- Round ram that carries a plasma torch below its lifter and moves up and down with the slider.
- Datum: its axis, at the slider's underside; z down.
- Slider: 18 mm bore, open for 11 mm above the datum; its underside is only 24 mm from front to back. Four M3 screws on a 24 mm circle, at 45° to the front, come through it and reach z 10.
- Lead screw: 12 mm in diameter, on the axis. At the top of the stroke its tip stands at z 90.
- Passage: a 30.5 mm hole in the lifter's lower cap, not to be touched.
- Torch holder: a round seat, 30 mm in diameter and 4 deep, its floor at z 120. Two M5 screws, 9 mm to the left and right of the axis, enter 8 mm from below.
- Load: 400 N sideways at z 269, 72 mm in front of the axis, if the torch hits something.
- Open to dust and spatter below the cap. 300 needed a year.

Every mating surface lies on one axis, so this is a lathe part: 6061-T6 bar turned to 29.9 mm. That slips into the holder's seat and passes the cap with 0.3 mm all round. A 17.95 mm spigot, 5 mm long, centres it in the slider.

The lead screw has to go somewhere when the torch is up. A 13.5 mm bore, 98 mm deep from the spigot's end, leaves 3 mm beyond its tip. The 27 mm below stays solid for the two M5 threads, 12 mm deep.

A crash bends the upper end by 400 x 269 = 108 N m. The tube there has a section modulus of about 2,500 mm³, so it sees 43 MPa. The screws are the weaker link: the two far ones take about 2.6 kN each if the knock comes from the front or back, where the ram tilts on the slider's edge, 12 mm from the axis, or one alone about 2.5 kN if the knock comes diagonally, against a proof load of 2.9 kN for an M3 of class 8.8. From the left or right the two far ones take 2.1 kN each, but the knock also twists the ram by 400 x 72 = 29 N m, or 0.6 kN of shear on each screw. Pull and shear together count as no more than 2.6 kN, whichever way the knock comes. Their threads are 12 mm deep and leave 1.45 mm to the outside.

CAD program (CadQuery, mm):

```python
"""Quill, the ram of the brief. The origin is the middle of its lower end, with z up; the slider's underside is at z = 120."""

import math
import cadquery as cq

LEAD_IN = 0.5
NUT_D = 18
NUT_PCD = 24
QUILL_D, QUILL_L, QUILL_SPIGOT, QUILL_BORE, QUILL_DEEP, QUILL_SCREWS_X = 30, 120, 5, 13.5, 98, (-9, 9)
QUILL_PLAY = 0.1
SPIGOT_PLAY = 0.05
QUILL_TAPPED = 12


def bolt_circle(d, start=45, count=4):
    return [(d / 2 * math.cos(a), d / 2 * math.sin(a)) for a in (math.radians(start + 360 * k / count) for k in range(count))]


def turned(*profile):
    """A piece revolved about z from its half section of (radius, z) corners."""
    return cq.Workplane("XZ").polyline(profile).close().revolve(360, (0, 0), (0, 1))


def quill_profile():
    r, spigot, top = (QUILL_D - QUILL_PLAY) / 2, (NUT_D - SPIGOT_PLAY) / 2, QUILL_L + QUILL_SPIGOT
    return [(0, 0), (r - LEAD_IN, 0), (r, LEAD_IN), (r, QUILL_L), (spigot, QUILL_L), (spigot, top - LEAD_IN), (spigot - LEAD_IN, top), (0, top)]


quill = (
    turned(*quill_profile())
    .copyWorkplane(cq.Workplane("XY", origin=(0, 0, QUILL_L + QUILL_SPIGOT)))
    .hole(QUILL_BORE, QUILL_DEEP)  # room for the lead screw
    .copyWorkplane(cq.Workplane("XY", origin=(0, 0, QUILL_L)))
    .pushPoints(bolt_circle(NUT_PCD))
    .hole(3, QUILL_TAPPED)
    .copyWorkplane(cq.Workplane("XY"))
    .pushPoints([(x, 0) for x in QUILL_SCREWS_X])
    .circle(2.5)
    .cutBlind(QUILL_TAPPED)
)

result = quill
```
